Please design the counterweight under a vibratory bowl. Leaf springs join the two, and they twist against each other at about 51 Hz.

The bowl side has 0.20 kg m² about the vertical axis. Your part, with about 0.035 kg m² of attached items, should match it. Keep it under 18 kg.

Dimensions run from that axis:
- On top, four spring blocks take M8 screws at (79, 11.9) and (97, 11.9), repeated every 90°.
- A magnet stands on M8 studs at (±43, ±35). Its 6 mm cable comes up the axis through an M12 × 1.5 gland.
- Below, four rubber mounts with M8 studs 20 mm long sit at radius 110, at 45° to the blocks.
- A sheet cover of 120.65 mm inner radius fits round the top. Its M4 screws lie 7 mm below the top face, at 10°, 90° and 170°, and again opposite.
- An M4 earth screw is needed on top.

Valves stand 126 mm from the axis. Dry workshop, 60 a year.

Inertia is wanted without much mass, so the metal belongs at the rim. An upturned cup in cast iron does this: about 16.5 kg and 0.165 kg m², which the attached items bring to 0.20. Sand casting suits the thick, simple shape, and 60 a year repays a pattern.

The cup is 88 mm high and reaches 125 mm radius as cast, just inside the valves. Its rim is about 25 mm thick at the foot, which puts the mount threads at radius 110 in mid-wall. The deck is 24 mm thick and takes M8 threads 13 mm deep. Walls have 1.5° of draft, and an 8 mm fillet joins deck and rim inside.

Both faces are turned. The top 14 mm is turned to 120.6 mm radius as a seat for the cover, with six M4 threads at half its height. The gland thread goes through the deck on the axis.

The model, in FreeCAD:

```python
"""Drive base."""

import FreeCAD as App
import Part
from FreeCAD import Vector
from math import cos, radians, sin, tan

PITCH = {3: 0.5, 4: 0.7, 5: 0.8, 6: 1, 8: 1.25, 10: 1.5, 12: 1.75}  # ISO 261, coarse
GLAND_D = 12
MOUNT_STUD = 20
MOUNT_R = 110
BASE_R, BASE_H, BASE_DRAFT = 125, 88, 1.5
BASE_ROOM_R, BASE_DECK, BASE_FILLET = 98, 24, 8
REGISTER_R, REGISTER_H, DRIVE_EARTH_AT = 120.6, 14, (62, 62)
PACK_ANGLES = (0, 90, 180, 270)
BETWEEN_PACKS = [a + 45 for a in PACK_ANGLES]
PACK_R, PACK_LEAN, PACK_RISE, LEAVES = 88, 30, 141, 3
LEAF_T = 2
SPACER_T = 1
PACK_T = LEAVES * LEAF_T + (LEAVES - 1) * SPACER_T
BOLT_XS = (-9, 9)
BLOCK_SCREW_Y = 48
BLOCK_Y = PACK_T / 2 / cos(radians(PACK_LEAN)) - PACK_RISE / 2 * tan(radians(PACK_LEAN))
JACK_STUDS = [(x, y) for x in (-43, 43) for y in (-35, 35)]
JACK_IN = 12
COVER_HOLES = (10, 90, 170)
COVER_ANGLES = [half + a for half in (0, 180) for a in COVER_HOLES]
UP = Vector(0, 0, 1)
DOWN = Vector(0, 0, -1)


def polar(r, angle):
    return r * cos(radians(angle)), r * sin(radians(angle))


def on(z, points):
    return [Vector(x, y, z) for x, y in points]


def bore(shape, d, depth, way, points):
    return shape.cut([Part.makeCylinder(d / 2, depth, p, way) for p in points])


def tapped(shape, size, depth, way, points):
    """A blind thread; its core hole runs three pitches deeper."""
    pitch = PITCH[size]
    shape = bore(shape, round(size - pitch + 0.001, 1), depth + 3 * pitch, way, points)
    return bore(shape, size, depth, way, points)


def block_screws(side):
    """The screws of the lower (1) or upper (-1) spring blocks, about the drive's axis."""
    points = []
    for a in PACK_ANGLES:
        turn = App.Rotation(UP, a)
        for x in BOLT_XS:
            p = turn.multVec(Vector(PACK_R + x, side * (BLOCK_Y + BLOCK_SCREW_Y), 0))
            points.append((p.x, p.y))
    return points


def base_casting():
    """The drive base as cast."""
    draft = tan(radians(BASE_DRAFT))
    room_h = BASE_H - BASE_DECK
    body = Part.makeCone(BASE_R - BASE_H * draft, BASE_R, BASE_H)
    room = Part.makeCone(BASE_ROOM_R, BASE_ROOM_R - room_h * draft, room_h)
    room = room.makeFillet(BASE_FILLET, [e for e in room.Edges if e.CenterOfMass.z > room_h - 0.01])
    return body.cut(room)


base = base_casting()

# register for the cover
low = Vector(0, 0, BASE_H - REGISTER_H)
ring = Part.makeCylinder(BASE_R + 1, REGISTER_H, low).cut(Part.makeCylinder(REGISTER_R, REGISTER_H, low))
base = base.cut(ring)
base = base.makeChamfer(1, [e for e in base.Edges if e.BoundBox.ZMin > BASE_H - 0.01])

base = bore(base, GLAND_D, BASE_DECK, DOWN, [Vector(0, 0, BASE_H)])  # for the gland of the magnet's cable
base = tapped(base, 8, JACK_IN + 1, DOWN, on(BASE_H, block_screws(1) + JACK_STUDS))
base = tapped(base, 4, 9, DOWN, on(BASE_H, [DRIVE_EARTH_AT]))
base = tapped(base, 8, MOUNT_STUD + 2, UP, on(0, [polar(MOUNT_R, a) for a in BETWEEN_PACKS]))
for a in COVER_ANGLES:
    # 9 deep, started 1 outside the round wall
    base = tapped(base, 4, 9 + 1, Vector(*polar(-1, a), 0), on(BASE_H - REGISTER_H / 2, [polar(REGISTER_R + 1, a)]))

result = base
Part.show(result)
```
